- Holds one side of a small camera on a drone, from a round post. Two are used, one turned over for the right side.
- Datum: the left post's axis at its foot; x forward, y outward, z up, in mm.
- The post is 18 high. It is smooth and 5 in diameter from z 5.5 to 12.5, and 6 at both ends.
- The camera's flat side lies at y −5.71. Its M2 screw enters there at x −5.8, z 9, with a head up to 4 across.
- The part goes on from the camera's side, by hand, with the post already fixed.
- It must swing 60° outward to admit the camera, and stay where it is put.
- 1,000 a year.

Going on sideways and turning with friction both point to an open clip. PA12 is springy enough for one, and powder printing makes 1,000 small pieces a year without a mould. The bore prints upright, so the jaws bend along the layers.

The bore is oval: 4.7 mm across the jaws, so they stay sprung on the 5 mm post, and 5 mm toward the camera, so the ear's face keeps its place. The mouth is 4.5 mm and opens outward with a tapered lead. Nylon relaxes, so some of the grip will fade; how much is to be tested.

At 6.6 mm high, the clip sits between the post's thicker ends with 0.4 mm of play. The ear is 1.6 mm thick, with a 2.2 mm slot and a flat seat for the screw head. A 5 mm radius on the front corner cuts its reach toward the camera from 7.2 to 5.7 mm as the clip turns.

The part in FreeCAD (millimetres):

```python
"""Camera bracket. The origin is on the post's axis at the clip's underside, 5.7 above the post's foot."""

import math
import FreeCAD as App
import Part
from FreeCAD import Vector


class End:
    def __init__(self, way, angle, reach):
        self.way, self.angle, self.reach = way, angle, reach  # toward +x or -x; arm to long axis; motor to press nut


MOTOR_X, MOTOR_Y = 78, 74
FRONT = End(1, 59, 58.5)
CLAMP_PITCH = 13  # press nut to standoff, along the arm
CAMERA_W = 14
CLIP_R, CLIP_H, CLIP_CORNER_R = 4.3, 6.6, 4.2
CLIP_GRIP = 0.3  # the bore is oval: under the waist's size across the jaws, so that they stay sprung, and at its size toward the ear
CLIP_MOUTH, CLIP_LEAD_ANGLE = 4.5, 15  # as far as nylon jaws spring
BRACKET_EAR_L, BRACKET_EAR_T, BRACKET_TIP_R, BRACKET_FRONT_R, BRACKET_BLEND_R = 8.8, 1.6, 0.5, 5, 3.5
CAMERA_SLOT_X, CAMERA_SLOT_L, CAMERA_SLOT_W = -5.8, 3.4, 2.2  # for the camera's M2 pivot screw
SEAT_W, SEAT_T = 4.2, 1.3  # flat seat for that screw's head
WAIST_D = 5


def on_frame(end, along, across=0):
    """A point of that end's left arm, in the frame's plan."""
    c, s = math.cos(math.radians(end.angle)), math.sin(math.radians(end.angle))
    return end.way * (MOTOR_X + along * c + across * s), MOTOR_Y + along * s - across * c


def both_sides(*points):
    return [(x, side * y) for x, y in points for side in (1, -1)]


def post_points(*ends):
    return both_sides(*(on_frame(end, -end.reach - CLAMP_PITCH) for end in ends))


def rounded(corners):
    """A face through corners (x, y, radius)."""
    points = [Vector(x, y, 0) for x, y, radius in corners]
    arcs = []
    for i, (x, y, radius) in enumerate(corners):
        p = points[i]
        u = (points[i - 1] - p).normalize()
        v = (points[(i + 1) % len(points)] - p).normalize()
        half = u.getAngle(v) / 2
        inward = (u + v).normalize()
        setback = radius / math.tan(half)
        middle = p + inward * (radius / math.sin(half) - radius)
        arcs.append((p + u * setback, middle, p + v * setback))
    edges = []
    for i, arc in enumerate(arcs):
        edges.append(Part.LineSegment(arcs[i - 1][2], arc[0]).toShape())
        edges.append(Part.Arc(*arc).toShape())
    return Part.Face(Part.Wire(edges))


def slot(start, end, width, depth):
    """A slot between two arc centres, extruded along the vector depth."""
    out = (end - start).normalize() * (width / 2)
    side = out.cross(depth).normalize() * (width / 2)
    outline = Part.Wire([
        Part.LineSegment(start + side, end + side).toShape(),
        Part.Arc(end + side, end + out, end - side).toShape(),
        Part.LineSegment(end - side, start - side).toShape(),
        Part.Arc(start - side, start - out, start + side).toShape(),
    ])
    return Part.Face(outline).extrude(depth)


def camera_screw_room():
    """The slot through the bracket's ear, and behind it the room for the screw's head and driver."""
    face = CAMERA_W / 2 - post_points(FRONT)[0][1]
    half = (CAMERA_SLOT_L - CAMERA_SLOT_W) / 2
    screw = slot(Vector(CAMERA_SLOT_X - half, face, CLIP_H / 2), Vector(CAMERA_SLOT_X + half, face, CLIP_H / 2),
                 CAMERA_SLOT_W, Vector(0, SEAT_T, 0))
    reach = CAMERA_SLOT_X + BRACKET_EAR_L
    head = slot(Vector(-BRACKET_EAR_L - reach, face + SEAT_T, CLIP_H / 2), Vector(CAMERA_SLOT_X, face + SEAT_T, CLIP_H / 2),
                SEAT_W, Vector(0, CAMERA_W, 0))
    return screw.fuse(head)


face = CAMERA_W / 2 - post_points(FRONT)[0][1]
back, bore = face + BRACKET_EAR_T, WAIST_D - CLIP_GRIP
lip = (CLIP_GRIP + math.sqrt(bore ** 2 - CLIP_MOUTH ** 2)) / 2
lead = CLIP_R * math.tan(math.radians(CLIP_LEAD_ANGLE))
up = Vector(0, 0, CLIP_H)

part = rounded([(-BRACKET_EAR_L, face, BRACKET_TIP_R), (CLIP_R, face, BRACKET_FRONT_R), (CLIP_R, CLIP_R, CLIP_CORNER_R),
                (-CLIP_R, CLIP_R, CLIP_CORNER_R), (-CLIP_R, back, BRACKET_BLEND_R), (-BRACKET_EAR_L, back, BRACKET_TIP_R)]).extrude(up)
part = part.cut(slot(Vector(0, -CLIP_GRIP / 2, 0), Vector(0, CLIP_GRIP / 2, 0), bore, up))
mouth = Part.makePolygon([Vector(CLIP_MOUTH / 2, lip, 0), Vector(CLIP_MOUTH / 2 + lead, lip + CLIP_R, 0),
                          Vector(-CLIP_MOUTH / 2 - lead, lip + CLIP_R, 0), Vector(-CLIP_MOUTH / 2, lip, 0),
                          Vector(CLIP_MOUTH / 2, lip, 0)])
part = part.cut(Part.Face(mouth).extrude(up))

# the jaws' tips
top = max(e.CenterOfMass.y for e in part.Edges)
part = part.makeFillet(BRACKET_TIP_R, [e for e in part.Edges if e.CenterOfMass.y > top - 0.01])

result = part.cut(camera_screw_room())
Part.show(result)
```
